A tray behind the thigh bar of a powered leg frame holds two motor-drive boards, and this lid closes it and holds the boards down while the leg moves. The tray measures 45 × 168 mm outside, with its rim 11.9 mm above the boards' top faces; each board is 40 × 80 × 1.6 mm, centred 41 mm to either side of the tray's middle, and rests on four bosses on a 31 × 38 mm grid that take 2.9 × 9.5 mm tapping screws, and each has a status lamp on the centreline, 4 mm from the tray's middle. It sees dry indoor use and light knocks, must fit the left or the right leg, and is needed ten times a year.

The screws have to close the lid and clamp the boards at once. Eight posts, 8 mm across, reach 11.9 mm down from the lid to the boards. Each is hollow, with a 6 mm well that takes the screw's head to a 2 mm floor. After that floor and the 1.6 mm board, 5.9 mm of screw is left to bite in the boss. Plain holes in the lid would need screws over 10 mm longer and would leave the boards loose.

Such posts and wells suit PA12 powder printing, which needs no mould and no support under them. The plate is 2 mm thick, with 4 mm corners and a 0.8 mm chamfer round the outer edge, so clothing slides over it.

Two 3 mm holes show the lamps. Posts and holes are symmetrical about the middle, so the same lid can be turned end for end on the other leg.

The model, in CadQuery:

```python
"""Thigh case lid. Its outside faces +x and its length runs along z. The tray's rim lies at x = 11, and the tray's middle at y = 27, z = 0."""

import cadquery as cq

SHELL = 2
POST_D = 8
DRIVE_BOARD, DRIVE_HOLES, DRIVE_LIFT = (40, 80, 1.6), (31, 38), 4.5
CASE_X = (-9, 11)
CASE_Y = (4.5, 49.5)
BOARD_STEP = DRIVE_BOARD[1] + 2
LAMP_AT = (0, -37)
LAMP_HOLE = 3


def grid(across, along, middle=(0, 0)):
    return [(middle[0] + i * across / 2, middle[1] + j * along / 2) for i in (-1, 1) for j in (-1, 1)]


def discs(d, places, x0, x1):
    """Round bars along x, at (y, z) places."""
    return cq.Workplane("YZ", origin=(x0, 0, 0)).pushPoints(places).circle(d / 2).extrude(x1 - x0)


BOARD_Y = sum(CASE_Y) / 2
BOARD_X = CASE_X[0] + SHELL + DRIVE_LIFT  # underside of a drive board
BOARD_TOP = BOARD_X + DRIVE_BOARD[2]


def board_places(boards):
    return [(k - (boards - 1) / 2) * BOARD_STEP for k in range(boards)]


def case_posts(boards):
    return [post for z in board_places(boards) for post in grid(*DRIVE_HOLES, (BOARD_Y, z))]


boards = 2

x = CASE_X[1]
posts = case_posts(boards)
lamp_z = board_places(boards)[-1] + LAMP_AT[1]

lid = (
    cq.Workplane("YZ", origin=(x, BOARD_Y, 0))
    .rect(CASE_Y[1] - CASE_Y[0], boards * BOARD_STEP + 2 * SHELL)
    .extrude(SHELL)
    .edges("|X")
    .fillet(4)
    .faces(">X")
    .edges()
    .chamfer(0.8)
)
lid = (
    lid.union(discs(POST_D, posts, BOARD_TOP, x))
    .cut(discs(POST_D - 2, posts, BOARD_TOP + SHELL, x + SHELL))
    .cut(discs(3.2, posts, BOARD_TOP, x))
    # over each status lamp, whichever way up the lid lies
    .cut(discs(LAMP_HOLE, [(BOARD_Y, end * lamp_z) for end in (1, -1)], x, x + SHELL))
)

result = lid
```
